Fixed to a thermostat's knob shaft, this part ends the shaft's turn in both directions and makes sure that only the right knob fits. Datum: shaft axis and the part's underside.

- Shaft: a 7 mm seat above an 8 mm shoulder. The brass seat has a rim that can be staked over the part.
- Below: a wave spring, 11 × 8.6 mm, pressing up with 30 to 53 N.
- Fixed stop: a steel tab 5 mm wide, from 11.7 to 13.7 mm out. Its straight sides reach 1 to 2 mm above the datum at the highest setting, depending on where the shaft's thread starts. The shaft needs at least 280° of turn.
- Knob: its underside is 2 mm above the datum. A pocket in it, 4 mm wide and 2.2 mm deep, lies 6.4 to 8 mm out, 105° anticlockwise from the part that meets the stop.

The user may lean on the stop with 1 N m. Damp air, 200,000 a year.

One stamping can do both jobs: a 12 mm disc, which covers the spring, with a lug in its plane and a finger bent up. DC01 bends well and nickel keeps the damp off. It is 1.2 mm thick, and at least 1 mm of the lug's thickness meets the tab's straight side even at the highest setting.

The lug is 4 mm wide and reaches 13.5 mm. With the 5 mm tab it leaves 317° of turn. At 1 N m it takes 85 N, 11.8 mm from the axis. Radii of 3 mm at its root bring the worst stress down from about 160 to 123 MPa.

The finger is 3.6 mm wide, stands between 6.6 and 7.8 mm from the axis and enters the knob's pocket by 1.6 mm. Its top is rounded at 1.7 mm, so it finds its way in.

The hole is 7.1 mm, with twelve round serrations. Brass staked into them carries the twist, which a smooth hole would leave to friction.

CAD program (CadQuery, mm):

```python
"""Stop collar."""

import cadquery as cq

collar_d, collar_t, collar_hole, collar_bend_r = 12, 1.2, 7.1, 0.6
lug_len, lug_w, lug_blend = 13.5, 4, 3
finger_x, finger_w, finger_h, finger_r, finger_angle = 6.6, 3.6, 2.4, 1.7, 105
serration_d, serrations = 1, 12
seat_d = 7


def collar():
    body = (
        cq.Workplane("XY")
        .circle(collar_d / 2)
        .extrude(collar_t)
        .union(cq.Workplane("XY").box(lug_len, lug_w, collar_t, centered=(False, True, False)))
    )
    body = body.edges("|Z and >X").fillet(collar_t / 2)
    body = (
        body.edges("|Z")
        .filter(lambda e: collar_d / 4 < e.Center().x < collar_d / 2 - 0.1)
        .fillet(lug_blend)
    )
    bore = cq.Workplane("XY").circle(collar_hole / 2).extrude(collar_t)
    # the shaft is staked into these
    notches = (
        cq.Workplane("XY")
        .polarArray(seat_d / 2, 0, 360, serrations)
        .circle(serration_d / 2)
        .extrude(collar_t)
    )
    return body.cut(bore).cut(notches)


def finger():
    """A bent strip of one thickness, standing up at the collar's rim."""
    bend_x = finger_x - collar_bend_r
    bend_z = collar_t + collar_bend_r
    outer_x = finger_x + collar_t
    top = collar_t + finger_h
    return (
        cq.Workplane("XZ")
        .moveTo(collar_d / 2 - 1, 0)
        .lineTo(bend_x, 0)
        .tangentArcPoint((outer_x, bend_z), relative=False)
        .lineTo(outer_x, top)
        .lineTo(finger_x, top)
        .lineTo(finger_x, bend_z)
        .tangentArcPoint((bend_x, collar_t), relative=False)
        .lineTo(collar_d / 2 - 1, collar_t)
        .close()
        .extrude(finger_w / 2, both=True)
        .faces(">Z")
        .edges("|X")
        .fillet(finger_r)
    )


# the knob engages the finger
result = collar().union(finger().rotate((0, 0, 0), (0, 0, 1), finger_angle))
```
